At the front end of a crate feeding machine, a bundle of hoses leaves the frame and loops to a station that rises and sinks. This part holds the hoses' clamp and screens the station's side there. It is welded to the closed end of a 60 mm square rail, flush with the rail's outer side. From that end face and the rail's axis, the clamp's two M6 screws sit 12 mm forward, at 57 mm below and 71 mm above; the clamp is 15 mm wide and 150 mm long, centred between them. The screen must reach at least 100 mm forward at a height of 100 mm, and stand 200 mm high at the rail. Only the hoses pull on it. The yearly need is 36.

A flat plate does both jobs, so this is one laser-cut piece of 6 mm S235, welded to the rail's end and coated with the frame. Six millimetres gives the M6 screws six full threads, so no nuts are needed behind it.

The rear edge is straight and runs from 75 mm below the axis to 228 mm above. Its lower end is a strip 25 mm wide, just enough to back the clamp and leave about 9 mm of steel beside the lower thread. Above that, the front edge slopes out to 126 mm at a height of 105 mm, then back to 30 mm at the top. All corners are rounded to 3 mm, because hoses and hands touch them.

CAD program (CadQuery, mm):

```python
"""Nose guard. x runs forward from the rail's closed end, y up from the floor; the rail's axis lies at y = 480."""

import cadquery as cq

NOSE_Z = 480
NOSE_LENGTH = 385
THICK = 6
GUARD = [(0, -75), (25, -75), (25, -20), (118, 60), (126, 105), (30, 228), (0, 228)]
COMB_HOLES = 128
GUARD_COMB = (NOSE_LENGTH + THICK + 12, 487)

guard = (
    cq.Workplane("XY")
    .polyline([(x, z + NOSE_Z) for x, z in GUARD])
    .close()
    .extrude(THICK / 2, both=True)
    .edges("|Z")
    .fillet(3)
    .faces(">Z")
    .workplane(origin=(0, 0, 0))
    .pushPoints([(GUARD_COMB[0] - NOSE_LENGTH - THICK, GUARD_COMB[1] + s * COMB_HOLES / 2) for s in (-1, 1)])
    .hole(6)
)

result = guard
```
